- The fixed inner length of a drone's rotor arm, between body and folding hinge.
- Datum: machine centre, distances along the arm.
- Body end: a round socket of 35.1 mm bore, with its stop at 100 mm and its mouth at 173.5 mm. M4 screws enter from above and below at 120 mm and must hold in the tube.
- Hinge end: a round socket of 35.2 mm bore, with its stop at 327 mm. M3 screws enter from the top and both sides at 270 and 296 mm and must hold in the tube.
- A braided lead, about 9.5 mm thick, passes through with its plugs.
- Load: 94 N upward at 702 mm.
- Wet with crop chemicals; 18,000 a year.

At the socket's mouth the arm sees 94 x (702 - 173.5) mm, about 50 N m. The outside is set at 35 mm and the length at 227 mm, so the inside is what I can choose.

A round tube thin enough to be light would give the screws too few threads. At 18,000 a year an extrusion with its own section is worthwhile. Its bore is 28 x 26 mm with 7 mm corners, and the flats leave 4.5 mm of wall above and below and 3.5 mm at the sides. An M3 thread finds at least seven turns there, without nuts inside. The section modulus is about 2,180 mm³, which gives 23 MPa in 6061-T6.

As extruded, the outside can be off by some 0.3 mm, while the body's socket leaves it only 0.1 mm of play. So the profile is extruded at 35.5 mm outside and centreless-ground to 35 mm, +0/-0.05. The tube is then sawn, drilled and tapped in a jig, and anodised against the chemicals.

The part in FreeCAD (millimetres):

```python
"""Inner tube along X, with Z up; x = 0 is its body end, 100 mm from the machine centre."""

import FreeCAD as App
import Part
from FreeCAD import Vector

HINGE_R = 330
WALL = 3
SOCKET_END = 97
ROOT_SCREW_R = 120
INNER_D = 35
INNER_BORE = (28, 26, 7)  # width, height and corner: its flats leave walls thick enough to tap
INNER_START = SOCKET_END + WALL
INNER_L = HINGE_R - WALL - INNER_START
HINGE_SCREWS = (-60, -34)
HINGE_SCREW_PLACES = [
    (Vector(HINGE_R - INNER_START + x, 0, 0), direction)
    for x in HINGE_SCREWS
    for direction in (Vector(0, 1, 0), Vector(0, 0, 1), Vector(0, -1, 0))
]

width, height, corner = INNER_BORE
bore = Part.makeBox(INNER_L, width, height, Vector(0, -width / 2, -height / 2))
bore = bore.makeFillet(corner, [e for e in bore.Edges if abs(e.Length - INNER_L) < 0.001])

arm = Part.makeCylinder(INNER_D / 2, INNER_L, Vector(0, 0, 0), Vector(1, 0, 0)).cut(bore)
arm = arm.cut(Part.makeCylinder(2, 2 * INNER_D, Vector(ROOT_SCREW_R - INNER_START, 0, -INNER_D)))
for place, direction in HINGE_SCREW_PLACES:
    arm = arm.cut(Part.makeCylinder(1.5, INNER_D, place, direction))

result = arm
Part.show(result)
```
